This is the sliding half of a drawing tube. It carries the screw cap and sets the length by hand. Measure from the outer tube's mouth.

The outer tube guides you in a bore of radius 59.5 mm and has a floor 706 mm down, which rises to 702 mm inside radius 46 mm and meets the wall, there of radius 63 mm, in a 14 mm corner. Four hollow detents stand in that bore, at 55 and 106.5 mm down, in front and behind. Each reaches in to radius 53 mm, is about 11 x 23 mm at its tip and has 6-degree flanks.

The cap has a right-hand groove: pitch 8 mm, 4 mm wide, radius 63 mm. Its bore above the groove narrows to radius 60.5 mm. Its skirt is 57.5 mm deep under the roof and 67 mm in radius. A carrying strap runs from its top to the outer tube.

Rolls are up to 90 mm across. We need at least 440 mm of extension, locked at every detent pitch against 150 N. Turning the cap either way must not release the lock. Outdoor use, light weight, 50,000 a year.

Both the lock and the thread can be formed in the wall, so this is one blow moulding in impact PP, 2 mm thick, cut open at both ends.

A channel runs up the front and another up the back, each wholly in one mould half. From each branch 13 notches at 51.5 mm pitch, giving 618 mm of extension. The channel floor at radius 52.5 mm clears the detents by 0.5 mm and leaves a 101 mm bore.

A 6 mm lift and a 20-degree twist free the tube. At rest the detents sit behind 6 mm fingers, which take the cap's tightening torque; undoing it pushes them against the blind ends. A 2.4 mm ridge across each notch's mouth gives a click.

The tube's radius is 58.75 mm, for 0.75 mm of sliding clearance. Its lower end turns in at 45 degrees as a lead-in and stiffener. The neck carries 1.5 turns of thread, with a plain length above that keeps the cap square as it starts.

The part in build123d (millimetres):

```python
"""Inner tube. Heights count from the outer tube's foot; that tube's mouth is at 708."""

import math
from build123d import *

LENGTH = 780
WALL = 2  # both tubes
WASTE, TRIM = 8, 0.1  # an open end is blown on by this much, then cut off to within this much
GUIDE_R = 61.5
MOUTH_Z = 708
DETENT_Z, DETENT_W, DETENT_H, PITCH = 653, 9, 21, 51.5  # two detents in front; two like them at the back
LOCK_DRAFT = 6
NOTCHES, TWIST = 13, 20
TRACK_R, TRACK_PLAY, FLARE = 52.5, 0.5, 4  # the track's floor, its play beside a detent, its lead-in
POCKET = 6  # weight, strap and the hand on the cap sink each detent this far behind a finger, which takes the tightening torque
RIDGE_H, RIDGE_R, RIDGE_L = 2.4, 4.7, 9  # across each notch's mouth: pulled out of their pockets, the detents click over it at 2.5 N m, at the last step 1.5
NOTCH_Z = [DETENT_Z - k * PITCH for k in range(NOTCHES)]
CAP_WALL = 2.5
RIM_Z = LENGTH - CAP_WALL
COLLAR_Z, RING_R, SHOULDER_Z = MOUTH_Z + TRACK_PLAY, 67.5, 719
INNER_R, INNER_END, LIP = 58.75, 5, 4  # its lower end is turned in at 45 degrees, as a lead-in and a stiffener
NECK_R = 60  # above its thread the neck is a plain pilot, which holds the cap square while it starts
THREAD_PITCH, THREAD_TURNS, THREAD_Z = 8, 1.5, 740
NECK_THREAD, NECK_HOLLOW = (62.5, 2.2, 10, 0.8), (58.4, 0.8, 60, 0.3)  # crest radius, crest width, flank angle and rounding; the same of the hollow behind it


def tan(degrees):
    return math.tan(math.radians(degrees))


def rounded(corners):
    """A face through corners (x, y, radius)."""
    with BuildSketch() as outline:
        with BuildLine():
            FilletPolyline([corner[:2] for corner in corners], radius=[corner[2] for corner in corners], close=True)
        make_face()
    return outline.sketch


def capsule(length, radius):
    """A round bar along x with ball ends."""
    with BuildPart() as bar:
        with BuildSketch():
            SlotCenterToCenter(length, 2 * radius)
            split(bisect_by=Plane.XZ)
        revolve(axis=Axis.X)
    return bar.part


def turned(corners, inset):
    """The solid of an outline (r, z, radius), smaller by inset all round."""
    with BuildPart() as solid:
        with BuildSketch(Plane.XZ):
            add(rounded([(-WASTE, corners[0][1], 0), *corners, (-WASTE, corners[-1][1], 0)]))
            if inset:
                offset(amount=-inset)
            split(bisect_by=Plane.YZ)
        revolve(axis=Axis.Z)
    return solid.part


def thread(z, turns, root, crest, tip, flank=0, rounding=0):
    """A right-hand ridge from height z up, which stands on the radius root and is tip wide at the radius crest."""
    foot = tip / 2 + (crest - root + 0.4) * tan(flank)
    with BuildPart() as coil:
        with BuildLine() as path:
            Helix(THREAD_PITCH, THREAD_PITCH * turns, root)
        with BuildSketch(Plane.XZ):
            add(rounded([(root - 0.4, -foot, 0), (crest, -tip / 2, rounding), (crest, tip / 2, rounding), (root - 0.4, foot, 0)]))
        sweep(path=path.line, is_frenet=True)
    return Pos(Z=z) * coil.part


def track(inset):
    """The channel and its hooked notches in the tube's front, with a ridge across each notch's mouth."""
    wide, high = (size / 2 + WALL + TRACK_PLAY - (GUIDE_R - INNER_R - 1) * tan(LOCK_DRAFT) for size in (DETENT_W, DETENT_H))
    step = INNER_R * math.sin(math.radians(TWIST / 2))
    back, mouth, finger, end, low = -step - wide, wide - step + 1, step - wide, step + wide, INNER_END - WASTE
    comb = [(back, INNER_END + 15, 20), (back, DETENT_Z + high, 3), (mouth, DETENT_Z + high, 2.5)]
    for z in NOTCH_Z:
        top, tip, bottom = z + high, z + high - POCKET, z - high - POCKET
        comb += [(mouth, tip, 2.5), (finger, tip, 2.5), (finger, top, 2.5), (end, top, 3), (end, bottom, 3), (mouth, bottom, 4)]
    comb += [(mouth, low, 4), (back - FLARE, low, 4)]
    with BuildPart() as slots:  # lying flat, with the tube's axis along y
        with BuildSketch(Plane.XY.offset(-INNER_R - 1)):
            add(rounded(comb[::-1]))
            if inset:
                offset(amount=inset)
        extrude(amount=16, taper=LOCK_DRAFT)
        Cylinder(TRACK_R - inset, 2 * LENGTH, rotation=(90, 0, 0), mode=Mode.SUBTRACT)
        fillet(slots.faces().filter_by(GeomType.CYLINDER).sort_by(SortBy.AREA)[-1].edges(), 0.5 + inset)
        with Locations(*((0, z - POCKET, RIDGE_R - RIDGE_H - TRACK_R) for z in NOTCH_Z)):
            add(capsule(RIDGE_L, RIDGE_R - inset), rotation=(0, 0, 90), mode=Mode.SUBTRACT)
        fillet(slots.edges(Select.NEW), 0.5 + inset)
    return Location(Plane((0, 0, 0), x_dir=(-1, 0, 0), z_dir=(0, 1, 0))) * slots.part


def inner_half(inset=0):
    """The front half of the inner tube as blown, without its thread: its outside or, with inset, its inside. The back is like it."""
    outline = [(INNER_R, INNER_END - 2 * WASTE, 0), (INNER_R, COLLAR_Z, 0.5), (RING_R, COLLAR_Z, 1.5), (RING_R, SHOULDER_Z, 3), (NECK_R, SHOULDER_Z, 1), (NECK_R, RIM_Z + WASTE, 0)]
    with BuildPart() as form:
        add(turned(outline, inset))
        add(track(inset), mode=Mode.SUBTRACT)
        if not inset:  # round the track's rim
            fillet([edge for edge in form.edges(Select.NEW) if math.hypot((edge @ 0.5).X, (edge @ 0.5).Y) > INNER_R - 0.01], 1.5)
        with BuildSketch(Plane.XZ), Locations((INNER_R - LIP - inset, INNER_END + inset * tan(22.5))):  # the turned-in end
            Polygon((-1, -3 * WASTE), (LIP + 1, -3 * WASTE), (LIP + 1, LIP + 1), (-1, -1), align=None)
        revolve(axis=Axis.Z, mode=Mode.SUBTRACT)
        split(bisect_by=Plane.XZ)
    return form.part


def neck_thread(inset=0):
    """The thread or, with inset, the hollow behind it. Both ends reach just past the mould's parting."""
    return Rot(Z=-1) * thread(THREAD_Z, THREAD_TURNS + 2 / 360, NECK_R - inset, *(NECK_HOLLOW if inset else NECK_THREAD))


with BuildPart() as tube:
    add(inner_half())
    add(inner_half(WALL), mode=Mode.SUBTRACT)
    split(bisect_by=Plane.XY.offset(RIM_Z - TRIM), keep=Keep.BOTTOM)
    split(bisect_by=Plane.XY.offset(INNER_END))
    add(tube.part, rotation=(0, 0, 180))
    add(neck_thread())
    add(neck_thread(WALL), mode=Mode.SUBTRACT)

result = tube.part
```
